The lid of our vacuum chamber carries a 300 W heater on its underside and seals on a rubber O-ring of 110 mm mean radius. Design the water line that cools it from above, outside the vacuum. We make 12 lids a year.

The lid is 304L, 240 mm across, with a flat top. Angles run anticlockwise from the right, seen from above. Fittings fill the top out to 101 mm radius, and a clamping groove starts at 112.5 mm. Six claws stand at 15° and every 60° from there, each 19 mm wide and reaching from 115 to 142.5 mm radius. Both water connections must leave between the claws at 75° and 135°.

The hoses join through compression unions for 4.76 mm tube, which grip its last 12 mm and have nuts up to 14.3 mm across flats. Water comes at 20 °C and 2 bar; this line gets part of a 2 l/min supply.

The O-ring is what the heat would harm first, so the tube runs close to it. Its centreline radius is 107 mm, about 3 mm inside the ring's. The tube's outer edge, at 109.4 mm, stays clear of the clamping groove.

The loop covers 302° of the lid. In the remaining gap both ends turn outward and pass between the two claws. They run on to 147 mm radius, because the unions' nuts are thicker than the tube and would foul the lid if they sat on it; there they lie beyond its edge. Each end has 26 mm of straight tube, 12 mm for the union and 14 mm before the bend.

Soft copper tube, 4.76 mm with a 0.9 mm wall, bends by hand tools to the 12 mm corners, 2.5 times its diameter. It conducts well and solders to the lid along the whole arc, so heat need not cross an air gap. One length of about 675 mm makes the loop without a joint on the lid.

The part in OpenSCAD (millimetres):

```openscad
// Lid cooling loop, about the lid's axis, seen from above.
// The gap is centred on 90 degrees here. Solder the loop on turned 15 degrees
// anticlockwise, so that the gap is centred on 105, midway between the claws at 75 and 135.
// z = 0 is the tube's centreline, 2.38 above the lid's top.

$fn = 96;

TUBE_D = 4.76;
TUBE_WALL = 0.9;
LOOP_R = 107;
LOOP_GAP = 29;
LOOP_BEND = 12;
LOOP_TAIL = 26;
LOOP_STEPS = 202;

function turned(p, a) = [p.x * cos(a) - p.y * sin(a), p.x * sin(a) + p.y * cos(a)];

// A path is a list of [point, angle of the normal to the right of travel].

// One tail, from the loop outwards
function tail(side) =
    let (turn = 90 + side * LOOP_GAP, steps = ceil($fn / 4))
    [
        for (i = [0 : steps])
            let (b = 180 + side * 90 * i / steps)
            [turned([LOOP_R + LOOP_BEND + LOOP_BEND * cos(b),
                     -side * 10 + LOOP_BEND * sin(b)], turn), turn + b + 180],
        [turned([LOOP_R + LOOP_BEND + LOOP_TAIL, -side * (LOOP_BEND + 10)], turn),
         turn + side * 90]
    ];

function reversed(list) = [for (i = [len(list) - 1 : -1 : 0]) list[i]];

function cooling_loop_path() = concat(
    reversed(tail(1)),
    [for (i = [0 : LOOP_STEPS])
        let (a = 90 + LOOP_GAP + (360 - 2 * LOOP_GAP) * i / LOOP_STEPS)
        [LOOP_R * [cos(a), sin(a)], a]],
    tail(-1)
);

// Tube along a path.
module bent(path, d, wall) {
    n = $fn;
    last = len(path) - 1;

    // Each station has an outer ring (k = 0) and an inner ring (k = 1)
    function at(i, k, j) = (2 * i + k) * n + j % n;

    points = [
        for (s = path, r = [d / 2, d / 2 - wall], j = [0 : n - 1])
            let (a = 360 * j / n, out = r * cos(a))
            [s[0].x + out * cos(s[1]), s[0].y + out * sin(s[1]), r * sin(a)]
    ];
    outside = [
        for (i = [0 : last - 1], j = [0 : n - 1])
            [at(i, 0, j), at(i, 0, j + 1), at(i + 1, 0, j + 1), at(i + 1, 0, j)]
    ];
    bore = [
        for (i = [0 : last - 1], j = [0 : n - 1])
            [at(i, 1, j), at(i + 1, 1, j), at(i + 1, 1, j + 1), at(i, 1, j + 1)]
    ];
    start_face = [
        for (j = [0 : n - 1])
            [at(0, 0, j), at(0, 1, j), at(0, 1, j + 1), at(0, 0, j + 1)]
    ];
    end_face = [
        for (j = [0 : n - 1])
            [at(last, 0, j), at(last, 0, j + 1), at(last, 1, j + 1), at(last, 1, j)]
    ];

    polyhedron(points, concat(outside, bore, start_face, end_face), convexity = 8);
}

module lid_cooling_loop() {
    bent(cooling_loop_path(), TUBE_D, TUBE_WALL);
}

lid_cooling_loop();
```
